We need 900 jaws a year to press a toothed belt against 45 mm long clamps in a robot's telescopic arms. The belt is 15 mm wide with 5 mm pitch, its back 1.7 mm thick, its teeth 1.9 mm high and 3 mm wide; from a plate sliding past on one side it lies at 10 to 25 mm, and the slot ends at 26 mm. The clamp's own seat is a strip between plate and belt, 1.6 mm above the floor on which the belt's back lies, with three M4 threads at 15 mm spacing, 5.5 mm from the plate. The belt pulls with up to 400 N, and on its toothed side there are 19 mm, from the belt's back, for jaw and screw heads.

Friction alone should not hold the belt, so the jaw meshes with it. Nine grooves at 5 mm pitch fill its 45 mm length, and each tooth carries 400 / 9 = 44 N.

The grooves are 3.2 mm wide and 2.1 mm deep, which leaves 0.1 mm round a tooth. They run right across the jaw, so a cutter passes straight through and the part is milled from 6061 plate in two set-ups.

The jaw is 25 mm wide and 8 mm thick, and with its screw heads ends under 14 mm from the belt's back. Its three 4.5 mm holes stand in one row beside the belt, because a screw through the belt would cut its cords. Each hole falls in the middle of a groove. The ungrooved ribs bear on the clamp's strip, and so limit the squeeze on the belt.

The model, in CadQuery:

```python
"""Clamp jaw. It has a groove for every tooth along its length, and seats on the clamp beside the belt.

The plate's face lies on x = -106 and the belt's back on y = 0, with its teeth toward -y; z runs along the belt from the jaw's middle.
"""

import cadquery as cq

GROOVE_PLAY = 0.1
CLEARANCE = {4: 4.5}
GUIDE_H = 30
SMALL = dict(pitch=5, back=1.7, tooth=1.9, tooth_w=3)
BELT_PINCH = 0.1  # a clamp seats metal on metal with the belt's back squeezed this much
CROSS_X1 = -148
SADDLE_X0 = CROSS_X1 + GUIDE_H
SADDLE_X1 = SADDLE_X0 + 12
LOOP_T = SMALL["back"]
LOOP_TEETH = 9
LOOP_JAW_T = 8
LOOP_CLAMP_L = LOOP_TEETH * SMALL["pitch"]
CARRIER_X0 = -80

LOOP_SEAT = LOOP_T - BELT_PINCH
JAW_SCREW_X = -100.5

half, floor = SMALL["tooth_w"] / 2 + GROOVE_PLAY, -LOOP_T - SMALL["tooth"] - GROOVE_PLAY

grooves = (
    cq.Workplane("YZ", origin=(SADDLE_X1, floor / 2, 0))
    .rarray(1, SMALL["pitch"], 1, LOOP_TEETH)
    .rect(-floor, 2 * half)
    .extrude(CARRIER_X0 - SADDLE_X1)
)

# Clearance holes
screw_holes = (
    cq.Workplane("XZ", origin=(JAW_SCREW_X, 0, 0))
    .pushPoints([(0, z) for z in (-15, 0, 15)])
    .circle(CLEARANCE[4] / 2)
    .extrude(LOOP_SEAT + LOOP_JAW_T)
)

jaw = (
    cq.Workplane("XY", origin=(SADDLE_X1 + 1, -LOOP_SEAT - LOOP_JAW_T, -LOOP_CLAMP_L / 2))
    .box(CARRIER_X0 - SADDLE_X1 - 1, LOOP_JAW_T, LOOP_CLAMP_L, centered=False)
    .cut(grooves)
    .cut(screw_holes)
)

result = jaw
```
